Insulation is needed on a copper phase bar that is clamped face to face with its neighbours in busbar trunking, 2,400 times a year.

- The bar is 95 x 4.76 mm with 0.5 mm edge radii and 1500 mm long. Near each end it steps sideways by 12.24 mm, both times to the same side, on a 25° slope that ends 560 mm from mid-length, with 5 mm inside bends.
- Working voltage 400 V, insulated for 1000 V and 8 kV impulse. Two neighbouring live bars need 1.0 mm of solid insulation between them, half of it on each.
- The joint needs the outer 60 mm of each end bare.
- Earthed flanges flank the end seals; creepage to them at least 14 mm.
- At 641 to 647 mm from mid-length a rubber seal grips the insulated bar; the slot just before it is 7.36 x 97.6 mm.
- The bar runs at 103 °C, and 57 K hotter after a fault. Its heat leaves through the insulation.
- Clamping pressure 0.65 MPa; the bar must slide past its neighbours as it grows.

Solid insulation this thin has to follow the bar closely, bends included, so I wind polyester film on the bar itself and bond it there. Sliding then takes place on the film's smooth outside, not against the copper.

There are two layers of 0.25 mm, adhesive included. A pinhole in one layer is covered by the other, and together they give this bar's half of the 1.0 mm. More film would only hold back heat. The film is of class 130 °C, above the bar's 103 °C. The 160 °C after a fault is brief, and well below polyester's melting point.

The covered bar measures 5.76 x 96 mm, which leaves 0.8 mm all round in the slot.

The film ends 687 mm from mid-length. That is 40 mm beyond the seal, so creepage to the flanges is at least that. It leaves 63 mm of blade bare, so the winding may stray by 3 mm before it enters the joint.

The model, in CadQuery:

```python
"""Inner wrap."""

from math import radians, tan
import cadquery as cq

LENGTH = 1270
END = LENGTH / 2
BAR_H = 95
BAR_T = 4.76  # half-hard stock strip, 3/16 inch
BAR_R = 0.5  # the strip's eased edges spare the film
BLADE_PITCH = 18
BLADE_OUT = 115
BAR_END = END + BLADE_OUT
FAN_Y = END - 75  # where the offsets run out into the blades
FAN_ANGLE = 25
FAN_R = 5  # inside the bends
WRAP_T = 0.5  # two layers of polyester film with their adhesive
WRAP_END = END + 52
WRAP_W = BAR_T + 2 * WRAP_T
STACK_PITCH = WRAP_W


def bar_path(place, half):
    """Corners of a bar's middle line. place counts bars from the centre one; x = 0 is its plane in the stack."""
    offset = place * (BLADE_PITCH - STACK_PITCH)
    start = FAN_Y - abs(offset) / tan(radians(FAN_ANGLE))
    far = [(0, start), (offset, FAN_Y), (offset, half)] if place else [(0, half)]
    return [(x, -y) for x, y in reversed(far)] + far


def bar_body(place, half, cover=0):
    """The bar's section, grown by cover, along its middle line."""
    corners = bar_path(place, half)
    path = cq.Wire.makePolygon([cq.Vector(x, y, 0) for x, y in corners])
    if place:
        path = path.fillet(FAN_R + BAR_T / 2)
    section = (
        cq.Sketch()
        .rect(BAR_T + 2 * cover, BAR_H + 2 * cover)
        .vertices()
        .fillet(BAR_R + cover)
    )
    return (
        cq.Workplane("XZ", origin=(corners[0][0], -half, 0))
        .placeSketch(section)
        .sweep(path)
    )


place = 1

result = bar_body(place, WRAP_END, WRAP_T).cut(bar_body(place, BAR_END))
```
